- Carries a small laser scanner ahead of a robot's upright nose plate, level and at a fixed height, so that it sees through a slot in the bumper.
- Datum: the plate's front face, on the centre line. The plate is 3 mm aluminium.
- Scanner: 28 mm diameter, 25 g, axis 35 mm ahead of the plate, its foot 146 mm above the floor. Two M3 threads, 18 mm apart along the direction of travel, open downward.
- A plastic wall stands 60 mm ahead of the plate.
- The load is only jolts from kerbs. Damp air.
- 50 a year.

With 25 g to carry, strength decides nothing here. What counts is that the scanner stays level, so I want few joints between it and the frame. A flat tongue welded to the nose plate has just one.

It is cut by laser from 3 mm 5052, the same sheet thickness as the plate, which keeps the weld even. It is 40 mm wide, for a long weld, and 51 mm long. That ends 2 mm beyond the scanner's body and 9 mm short of the plastic wall. The two front corners are rounded to 8 mm.

Two holes of 3.4 mm lie on the centre line, 18 mm apart. The screws come from below, and the play in the holes lets the scanner be squared to the slot. The tongue gets the frame's coating after welding.

CAD program (OpenSCAD, mm):

```openscad
// Scanner shelf. X points forward, and the nose plate's front face lies at x = 253; z = 0 is the shelf's underside, 143 mm above the floor.

$fn = 96;
eps = 0.01;

SIDES = [1, -1];  // front, rear

SCANNER_SCREW = 9;
SHEET = 3;
NOSE_PLATE_X = 250;
FRONT_SCANNER_X = 288;

HALF_WIDTH = 20;
CORNER_R = 8;

module outline() {
    back = NOSE_PLATE_X + SHEET;
    corner_x = FRONT_SCANNER_X + 16 - CORNER_R;
    hull() {
        translate([back, -HALF_WIDTH])
            square([corner_x - back, 2 * HALF_WIDTH]);
        for (side = SIDES)
            translate([corner_x, side * (HALF_WIDTH - CORNER_R)])
                circle(r = CORNER_R);
    }
}

difference() {
    linear_extrude(SHEET)
        outline();
    for (side = SIDES)
        translate([FRONT_SCANNER_X + side * SCANNER_SCREW, 0, -eps])
            cylinder(d = 3.4, h = SHEET + 2 * eps);
}
```
